- Carries the lid of a ground robot's hull, which is also the load bed, across the hull's opening.
- Datum: the middle of the opening, level with the tops of the side rails.
- It is fixed between two steel side rails, 30 mm high, whose inner faces lie 325 mm each way.
- The lid's sealing strip runs along its top, centred 255 mm from the middle of the opening. The top must be level with the rails.
- Two adhesive cable saddles, with bases of 30 x 16 mm, sit on its underside 174 mm each way.
- Room: wiring passes 33 mm below the rails' tops. The battery and its straps lift out through the opening and need 235 mm from its middle.
- The whole payload, 2,000 N, may stand over the middle of one member.
- Dry inside the hull; 240 a year.

With 2,000 N in the middle of a 650 mm span, the bending moment is at most 2,000 × 650 / 4 = 325 Nm, taking the ends as free to turn. Square tube in S355, 30 x 30 x 1.5 mm, is as high as the rails, so its top meets the seal and its underside stays above the wiring.

The weakest section is at mid-length, where a 4 mm hole in the underside vents the closed tube during welding. There the section modulus is about 1,330 mm³, which gives 244 MPa against a yield of 355. The sag is about 2.5 mm, and the welded ends reduce both.

The tube is sawn square to 650 mm and welded between the rails. Its inner face lies 240 mm from the middle, 5 mm clear of the straps' path. Between its rounded corners the underside has 24 mm of flat for the 16 mm saddles.

CAD program (CadQuery, mm):

```python
"""Crossmember, lying along Y with +Z up.

Origin: middle of the tube, which is 255 mm to one side of the brief's datum and 15 mm below it.
"""

import cadquery as cq

FRAME_W, RAIL_W, RAIL_H, RAIL_T, RAIL_R = 770, 60, 30, 1.5, 3
OPENING_W = FRAME_W - 2 * RAIL_W
VENT_D = 4  # in each closed tube


def holes(points, d, length=60):
    """Holes, each reaching half its length to both sides of its point."""
    return cq.Workplane("XY").pushPoints(points).circle(d / 2).extrude(length / 2, both=True)


def tube(width, height, wall, r, length):
    """A box section along Y about the origin."""
    bore = (
        cq.Workplane("XY")
        .box(width - 2 * wall, length, height - 2 * wall)
        .edges("|Y")
        .fillet(r - wall)
    )
    return cq.Workplane("XY").box(width, length, height).edges("|Y").fillet(r).cut(bore)


part = tube(RAIL_H, RAIL_H, RAIL_T, RAIL_R, OPENING_W)
part = part.cut(holes([(0, 0, -RAIL_H / 2)], VENT_D, length=3 * RAIL_T))

result = part
```
